- One bar of a folding linkage that raises a 7 x 4 inch laboratory platform.
- Datum: midway between its two pivots, which are parallel steel pins of 6.31 mm, 46.4 mm apart.
- Two of these bars sit side by side on each pin, each with a 0.5 mm nylon washer behind it. The whole stack is 16.8 mm, and a spring presses it together with 135 N.
- Near each plate pivot there is 9.3 mm of room around the pin's axis.
- It swings between 20 and 74 degrees, slowly, by hand, greased.
- Push along its length: 120 N, or 400 N with the payload on a corner.
- All bars must match, or the platform tilts. No play to be felt at the pins.
- 24,000 a year; light; wiped with ethanol.

Strength hardly matters here. Even 400 N over the section beside a bore, (17.8 - 6.35) x 7.9 = 90 mm², is 4.4 MPa. Fit and sideways stiffness set the shape, so I use the room there is: 7.9 mm thick, which fills the stack, and 17.8 mm wide with full round ends, which leaves 0.4 mm around the pivot.

6061-T6 keeps it light. It is milled from bar, and both pivot bores are reamed 6.35 mm in the same set-up, so that the 46.4 mm pitch repeats from bar to bar. The third hole, midway between them, carries no pin; it only takes 0.7 g off the bar.

Bare aluminium would wear on a steel pin. Hard anodising 25 µm thick gives the bores a hard skin and closes them by about 0.025 mm, which leaves 0.015 mm of play on the pin. The bore mouths have 0.2 mm chamfers so that no sharp edge cuts the washers. The outer edges of both faces have a 0.3 mm chamfer all round, because sharp ones can cut a finger or catch the cloth when the bar is wiped.

The part in build123d (millimetres):

```python
"""Link."""

from build123d import *

LINK_L, LINK_W, LINK_T = 46.4, 17.8, 7.9  # between pivots, wide, thick
BORE = 6.35  # all three holes; the two for the pins are reamed 1/4 inch
BREAK, BORE_BREAK = 0.3, 0.2  # chamfers of the outer edges and of the bores


def mouths(faces):
    """The edges of the holes in these faces."""
    return [edge for face in faces for wire in face.inner_wires() for edge in wire.edges()]


with BuildPart() as link:
    with BuildSketch():
        SlotCenterToCenter(LINK_L, LINK_W)
        with GridLocations(LINK_L / 2, 0, 3, 1):
            Circle(BORE / 2, mode=Mode.SUBTRACT)
    extrude(amount=LINK_T / 2, both=True)
    chamfer(mouths(link.faces()), BORE_BREAK)
    chamfer([edge for face in link.faces().filter_by(Plane.XY) for edge in face.outer_wire().edges()], BREAK)

result = link.part
```
